This part is the friction element in the hinges of a stage lamp's flaps. It must let a hand swing the flap, and hold it at any angle. Two work side by side on each flap.

Datum: the rod's axis, with the flap's mid-plane running through it.
- Rod: steel, 5 mm, with 0.07 mm of paint that will wear. It is a closed square, so the part must go on from the side.
- Flap: 0.8 mm thick, with an M4 screw 12 mm from the axis.
- Outer strap: 13 mm wide, with a 6.1 mm eye that must not be touched. Its legs clamp this part flat on the flap from 7.7 to 18.5 mm.
- Slip torque: 0.1 to 0.25 N m for each liner.
- The flap's weight puts 0.033 N m on each.
- Rain, no lubrication, no adjustment.
- 16,000 a year.

Paint wear of 0.14 mm on the diameter must not free the hinge, so the grip needs more spring travel than that. The eye is formed to 4.9 mm, 0.24 mm under the painted rod and still 0.1 mm under a bare one.

Full-hard 301 stainless strip, 0.25 mm thick, can stretch that far and needs no paint. It is pierced, sheared and formed over a mandrel, with all bend radii above four thicknesses, then tumbled. On the rod it measures 5.64 mm outside, which leaves 0.2 mm to the strap.

The loop is open at its tails and springs over the rod from the side. The tails run to 17 mm, past the screw, and are clamped on both faces of the flap, so the eye must turn with it.

I estimate 0.15 to 0.20 N m for each liner when new, to be tested. On bare steel it may drop to 0.05, which misses the range but still carries the weight.

The part in FreeCAD (millimetres):

```python
"""Strap liner. The hinge's friction spring: it is sprung over the rod by its tails."""

from math import acos, cos, hypot, sin
import FreeCAD as App
import Part
from FreeCAD import Vector

FLAP_T = 0.8
STRAP_W, STRAP_T = 13, 1.2
STRAP_HOLE = 12
NECK_R, NECK_END = 1.2, 7.7
LINER_T, LINER_EYE, LINER_TIP = 0.25, 4.9, 17
M4_CLEAR = 4.5
LINER_FACE = FLAP_T / 2 + LINER_T
LEG_FACE = LINER_FACE + STRAP_T
NECK_CENTRE = LEG_FACE + NECK_R  # the necks of strap and liner share it


def flank(eye_d, t, face):
    """Angle, in radians, of the straight that runs from a loop's eye to its neck; face is the outside of its leg."""
    reach, span = eye_d / 2 + t + NECK_CENTRE - face, hypot(NECK_END, NECK_CENTRE)
    return acos(NECK_CENTRE / span) - acos(reach / span)


def loop(eye_r, face, tip, angle):
    """Solid loop with an eye of radius eye_r and legs that end at tip, their outsides at face."""
    neck_r = NECK_CENTRE - face

    def neck(a):
        return NECK_END - neck_r * sin(a), NECK_CENTRE - neck_r * cos(a)

    def point(y, z):
        return Vector(-STRAP_W / 2, y, z)

    (mid_y, mid_z), (end_y, end_z) = neck(angle / 2), neck(angle)
    eye_y, eye_z = eye_r * sin(angle), eye_r * cos(angle)

    top_tip, top_leg = point(tip, face), point(NECK_END, face)
    top_neck, top_eye = point(end_y, end_z), point(eye_y, eye_z)
    low_tip, low_leg = point(tip, -face), point(NECK_END, -face)
    low_neck, low_eye = point(end_y, -end_z), point(eye_y, -eye_z)
    outline = [
        Part.LineSegment(top_tip, top_leg),
        Part.Arc(top_leg, point(mid_y, mid_z), top_neck),
        Part.LineSegment(top_neck, top_eye),
        Part.Arc(top_eye, point(-eye_r, 0), low_eye),
        Part.LineSegment(low_eye, low_neck),
        Part.Arc(low_neck, point(mid_y, -mid_z), low_leg),
        Part.LineSegment(low_leg, low_tip),
        Part.LineSegment(low_tip, top_tip),
    ]
    wire = Part.Wire([curve.toShape() for curve in outline])
    return Part.Face(wire).extrude(Vector(STRAP_W, 0, 0))


eye_d = LINER_EYE
t = LINER_T
face = LINER_FACE
tip = LINER_TIP

angle = flank(eye_d, t, face)
strip = loop(eye_d / 2 + t, face, tip, angle).cut(loop(eye_d / 2, face - t, tip, angle))
hole = Part.makeCylinder(M4_CLEAR / 2, 4 * face, Vector(0, STRAP_HOLE, -2 * face))

result = strip.cut(hole)
Part.show(result)
```
